Two small galvanometer motors steer a treatment laser. One part must hold them square to each other.

Datum: floor point under both mirrors.
- Motors: 14 diameter, 38 long, bodies starting 15 from the mirror's centre. The first lies along y, on the −y side, 25 high; the second along x, on the −x side, 39 high.
- The beam, under 9 mm wide, arrives along +x at height 25, goes up from mirror to mirror, and leaves along +y at height 39.
- Floor: M4 threads at −36/−20, −36/14 and −14/−36; 5 mm dowels, standing 5 high, at −36/−3 and 5/−36.
- Motors are turned to set their mirrors, then fixed without squeezing them out of round. They run warm.
- Peak torque 0.04 N m. 60 a year.

The two axes must stay square, so both seats are in one milled aluminium block and not in two brackets. The bores are reamed in a jig, and the block leads the motors' heat into the floor.

Each motor sits in a split clamp 14 mm long, just behind its mirror. A 3 mm slit above the bore closes under one M3 screw, 12 above the axis. That grips round the body, where a set screw would dent it, and lets the motor be turned first.

Seen from above the block is an L, open toward +x and +y, so the beam leaves freely. The incoming beam passes a 9 mm hole right under the upper motor, with 2.5 mm of wall between hole and bore.

The foot is 6 thick, over the dowels' 5. Two dowels put the block back in place after service. Black anodising soaks up stray light.

The model, in OpenSCAD:

```openscad
// Scanner block. Two split clamps, square to each other; the beam enters under the upper one.

$fn = 96;
eps = 0.01;

// Rotations that turn +z to each direction
UP = [0, 0, 0];
LEFT = [0, -90, 0];
RIGHT = [0, 90, 0];
FRONT = [90, 0, 0];
REAR = [-90, 0, 0];

PITCH_3 = 0.5;  // ISO 261
CLEAR_3 = 3.4;  // ISO 273
CLEAR_4 = 4.5;
LEAD_IN = 0.5;  // chamfer at the mouth of a seat

BEAM = 25;
GALVO_D = 14;
GALVO_GAP = 14;
GALVO_STAND = 15;
SCANNER_HOLES = [[-36, -20], [-36, 14], [-14, -36]];
SCANNER_DOWELS = [[-36, -3], [5, -36]];
DOWEL_D = 5;

a = -GALVO_STAND;
b = -GALVO_STAND - 14;
top = BEAM + GALVO_GAP + 17;

module rectangle(x0, x1, y0, y1, r = 0) {
    translate([x0 + r, y0 + r])
        offset(r = r)
            square([x1 - x0 - 2 * r, y1 - y0 - 2 * r]);
}

// The open quarter between the two clamps, with a rounded inner corner
module opening() {
    rectangle(a, 40, a, 40, 6);
}

module block(x0, x1, y0, y1, z0, z1) {
    translate([x0, y0, z0])
        cube([x1 - x0, y1 - y0, z1 - z0]);
}

module hole(d, p, way, depth) {
    translate(p) rotate(way) translate([0, 0, -eps])
        cylinder(d = d, h = depth + eps);
}

// Hole with a lead-in.
module seat(d, p, way, depth) {
    hole(d, p, way, depth);
    translate(p) rotate(way) translate([0, 0, -eps])
        cylinder(r1 = d / 2 + LEAD_IN + eps, r2 = d / 2, h = LEAD_IN + eps);
}

// Blind thread, with the tap drill three pitches deeper.
module tapped(m, pitch, p, way, depth) {
    hole(m, p, way, depth);
    hole(m - pitch, p, way, depth + 3 * pitch);
}

difference() {
    union() {
        linear_extrude(6)
            difference() {
                rectangle(-42, 14, -42, 20, 4);
                opening();
            }
        linear_extrude(BEAM + 17)
            difference() {
                rectangle(b, 14, b, 14);
                opening();
            }
        block(b, a, -8 - 3, 14, BEAM, top);
    }

    // Galvo bores and beam entry
    seat(GALVO_D, [b, 0, BEAM + GALVO_GAP], RIGHT, 14 + eps);
    seat(GALVO_D, [0, b, BEAM], REAR, 14 + eps);
    hole(9, [b, 0, BEAM], RIGHT, 14 + eps);

    // Clamp slits
    block(b - eps, a + eps, -1.5, 1.5, BEAM + GALVO_GAP + 6, top + eps);
    block(-1.5, 1.5, b - eps, a + eps, BEAM + 6, BEAM + 17 + eps);

    // Clamp screws
    hole(CLEAR_3, [a - 7, 14, top - 5], FRONT, 14);
    hole(3, [a - 7, 0, top - 5], FRONT, 11 + eps);
    hole(CLEAR_3, [14, a - 7, BEAM + 12], LEFT, 14);
    tapped(3, PITCH_3, [0, a - 7, BEAM + 12], LEFT, 11);

    // Mounting holes and dowels
    for (p = SCANNER_HOLES)
        hole(CLEAR_4, [p[0], p[1], 0], UP, 6 + eps);
    for (p = SCANNER_DOWELS)
        seat(DOWEL_D + 0.05, [p[0], p[1], 0], UP, 6 + eps);
}
```
